Please design the fixed rear end of a small fan motor whose rotor turns outside its stator. Heights are from the fan cover's face, radii from the axis.

- Fan cover: four M4 screws on a 58 mm circle, reaching 8 mm in.
- Stator tube: 26.05 mm outside, starting at 2 mm, with a 28 mm shoulder at 18 mm. It is held by interference.
- Stator cover: between radii 17.8 and 31.6, stay below 15.5 mm.
- Spinning spigot: radius 41.3, down to 26.5 mm; it steps out to radius 45 at 30 mm.
- Spinning collar: bore radius 45.35 above 29 mm, flaring outward below.
- Cable: leaves sideways at 9.5 mm through a bushing that needs a 10 mm hole with 9 mm flats in a 1.8 mm flat wall.
- Earth: an M4 x 8 screw with ring terminal.

A 1 mm wire must not get past the rotor, and splashed water must run out. Starting torque is 0.35 N m; the fan weighs 2.1 kg. We need 20,000 a year.

The part is a dish with bosses, a hub and a side outlet. At 20,000 a year that suits die casting in A380, with only pads, bore and threads machined.

The 2.5 mm wall has 2° of draft. Its rim ends at 28.8 mm and radius 44.5, between the two spinning parts: 0.85 mm inside the collar and 0.6 mm outside the spigot. Both gaps stop a 1 mm wire.

The hub is 33 mm across, which leaves 3.5 mm of wall round the tube's press fit, and its top at 18 mm takes the tube's shoulder. Four ribs tie it to the screw bosses. These end at 14.5 mm: at 11 mm, their holes, 11.8 mm deep with 10 mm tapped, would break through the tops and water could enter along the threads. The extra 3.5 mm leaves 2.7 mm of metal over the blind holes, and 1 mm of air below the stator cover.

One side is flattened and thinned to 1.8 mm for the bushing. The earth screw has its own tapped boss. Two 3 mm holes in the floor drain it.

The part in CadQuery (millimetres):

```python
"""Flange."""

from math import radians, tan
import cadquery as cq

DRAFT = 2
TUBE_D = 26
FLANGE_R, FLANGE_H, FLANGE_WALL, PAD_H = 44.5, 28.8, 2.5, 1
DRAIN_D, DRAINS = 3, ((-35, 0), (0, -35))  # open drains, as IEC 60034-5 allows an IP44 motor
HUB_D, HUB_H, RIB_T, RIB_H = 33, 18, 2.4, 8
MOUNT_PCD, MOUNT_BOSS, MOUNT_H = 58, 9, 14.5  # four M4 for the fan cover
THREAD, TAP_DRILL, TAP_DEPTH, DRILL_DEPTH = 4, 3.3, 10, 11.8  # M4, with 8 of full thread
EARTH_AT = (0, 34)
EARTH_H = 8
OUTLET_Z = 9.5
PANEL_X = 41.5
PANEL_T = 1.8
PANEL_H = 16.5
GRIP_HOLE = 10
GRIP_FLATS = 9
FLOOR_Z = PAD_H + FLANGE_WALL
MOUNTS = (MOUNT_PCD / 2, 45, 360, 4)  # radius, start angle, angle, count


def lean(height, angle=DRAFT):
    return height * tan(radians(angle))


def grip_hole():
    plane = cq.Workplane("YZ", origin=(PANEL_X - PANEL_T - 0.5, 0, OUTLET_Z))
    flats = plane.rect(2 * GRIP_HOLE, GRIP_FLATS).extrude(FLANGE_WALL + 1)
    return plane.circle(GRIP_HOLE / 2).extrude(FLANGE_WALL + 1).intersect(flats)


def flange_dish(inset=0):
    """The dish's outside, or with an inset its inside; one side is flattened for the cord grip."""
    floor, rim, flat = PAD_H + inset, FLANGE_R - inset, PANEL_X - inset * PANEL_T / FLANGE_WALL

    def slant(z):
        return (flat + lean(z - OUTLET_Z, 1), z)

    side = (
        cq.Workplane("XZ")
        .polyline([slant(0), (FLANGE_R, 0), (FLANGE_R, PANEL_H + inset), slant(PANEL_H + inset)])
        .close()
        .extrude(FLANGE_R, both=True)
    )
    return (
        cq.Workplane("XY", origin=(0, 0, floor))
        .circle(rim - lean(FLANGE_H - floor))
        .extrude(FLANGE_H - floor, taper=-DRAFT)
        .faces("<Z")
        .edges()
        .fillet(FLANGE_WALL + 1 - inset)
        .cut(side)
    )


base = cq.Workplane("XY")
inside = cq.Workplane("XY", origin=(0, 0, FLOOR_Z))

# hub, bosses and ribs; the mount bosses run down through the floor
hub = inside.circle(HUB_D / 2 + lean(HUB_H - FLOOR_Z)).extrude(HUB_H - FLOOR_Z, taper=DRAFT)
mount_bosses = (
    base.polarArray(*MOUNTS).circle(MOUNT_BOSS / 2 + lean(FLOOR_Z)).extrude(MOUNT_H, taper=DRAFT)
)
earth_boss = (
    inside.pushPoints([EARTH_AT])
    .circle(MOUNT_BOSS / 2 + lean(EARTH_H - FLOOR_Z))
    .extrude(EARTH_H - FLOOR_Z, taper=DRAFT)
)
rib_length = (MOUNT_PCD - HUB_D) / 2
ribs = (
    inside.polarArray(HUB_D / 2 - 1 + rib_length / 2, 45, 360, 4)
    .rect(rib_length, RIB_T)
    .extrude(RIB_H - FLOOR_Z, taper=2 * DRAFT)
)

flange = (
    flange_dish()
    .cut(flange_dish(FLANGE_WALL))
    .union(hub)
    .union(mount_bosses)
    .union(earth_boss)
    .union(ribs)
)
floor = flange.faces("|Z").filter(lambda f: abs(f.Center().z - FLOOR_Z) < 0.1).val()
flange = flange.newObject([e for w in floor.innerWires() for e in w.Edges()]).fillet(1)

# pads under the hub and the mounts, narrowing downwards
hub_pad = base.circle(HUB_D / 2 - lean(PAD_H, 10)).extrude(PAD_H, taper=-10)
mount_pads = (
    base.polarArray(*MOUNTS)
    .circle(MOUNT_BOSS / 2 + 0.5 - lean(PAD_H, 10))
    .extrude(PAD_H, taper=-10)
)
flange = flange.union(hub_pad).union(mount_pads)

drains = (
    cq.Workplane("XY", origin=(0, 0, PAD_H))
    .pushPoints(DRAINS)
    .circle(DRAIN_D / 2)
    .extrude(FLANGE_WALL, taper=-6)
)

result = (
    flange.cut(grip_hole())
    .cut(drains)
    .cut(base.circle(TUBE_D / 2).extrude(HUB_H))
    .cut(base.polarArray(*MOUNTS).circle(THREAD / 2).extrude(TAP_DEPTH))
    .cut(base.polarArray(*MOUNTS).circle(TAP_DRILL / 2).extrude(DRILL_DEPTH))
    .cut(base.pushPoints([EARTH_AT]).circle(THREAD / 2).extrude(EARTH_H))
)
```
